Our robots charge by backing up to a station whose two sprung contacts, each with a tip 3 mm wide, press on two conductors at the tail. Design the conductor: two per robot, 200 a year.

It carries 10 A at 54 V. The robot may stop 20 mm to either side of true and 5 mm high or low, and the tip must still land on clean metal. Contact happens several times a day for years, in ordinary hall air.

Each conductor lies on a flat plastic block with two bores for M4 screws, 56 apart on its horizontal centreline. Each bore holds a brass sleeve round its screw, 6 in diameter and 10 long, flush with the block, which bears on the conductor's back and takes the screw's pull off the plastic. The lead is connected behind the block, through one screw and its sleeve. The second conductor's centreline is 24 away, and both show through one opening in the cover, 88 wide and 44 high. Nothing may stand up from the face where a tip could catch.

The stopping error sets the face. A 3 mm tip that lands 5 off in height needs 13, so the strip is 14 high. Sideways it needs 21.5 from the middle, and the screw heads begin at 23.4, so the tip always meets plain metal. With an overall length of 80 and round ends, the strip fits the opening, and 10 mm stays free to its neighbour.

Current doesn't govern: 10 A through 14 × 3 mm is about 0.24 A/mm². The countersinks do. An M4 countersunk head needs a cone 2.35 deep, so 3 mm is the sheet that sinks it below the face and still leaves a rim.

I choose copper for its conductivity, cut by laser and countersunk. Bare copper tarnishes in air and the film raises contact resistance, so the strip is nickel plated, 5 µm thick, which also resists the rubbing.

CAD program (FreeCAD, mm):

```python
"""Contact strip. It lies on its back, z = 0, with its middle at the origin: x runs along it, y is the height on the robot, and the contact face looks to +z."""

import FreeCAD as App
import Part
from FreeCAD import Vector

SIDES = (1, -1)  # the signs of the offsets to each side of a middle
CLEAR = {3: 3.4, 4: 4.5, 5: 5.5, 6: 6.6, 8: 9, 10: 11}
SINK = {4: 9.2, 5: 11.4, 6: 13.6, 8: 18.2}  # countersinks for ISO 10642
STRIP = (80, 14, 3)
STRIP_SCREWS = 56


def slot(length, width):
    """A face with round ends, about the origin."""
    r = width / 2
    x = length / 2 - r
    edges = [
        Part.LineSegment(Vector(-x, -r, 0), Vector(x, -r, 0)).toShape(),
        Part.Arc(Vector(x, -r, 0), Vector(x + r, 0, 0), Vector(x, r, 0)).toShape(),
        Part.LineSegment(Vector(x, r, 0), Vector(-x, r, 0)).toShape(),
        Part.Arc(Vector(-x, r, 0), Vector(-x - r, 0, 0), Vector(-x, -r, 0)).toShape(),
    ]
    return Part.Face(Part.Wire(edges))


def countersunk(shape, places, m, depth):
    """Countersunk holes, down from each place."""
    sink = (SINK[m] - CLEAR[m]) / 2
    for place in places:
        shape = shape.cut(Part.makeCylinder(CLEAR[m] / 2, depth, place - Vector(0, 0, depth)))
        shape = shape.cut(Part.makeCone(CLEAR[m] / 2, SINK[m] / 2, sink, place - Vector(0, 0, sink)))
    return shape


def make_contact_strip():
    strip = slot(*STRIP[:2]).extrude(Vector(0, 0, STRIP[2]))
    screws = [Vector(i * STRIP_SCREWS / 2, 0, STRIP[2]) for i in SIDES]
    return countersunk(strip, screws, 4, STRIP[2])


result = make_contact_strip()
Part.show(result)
```
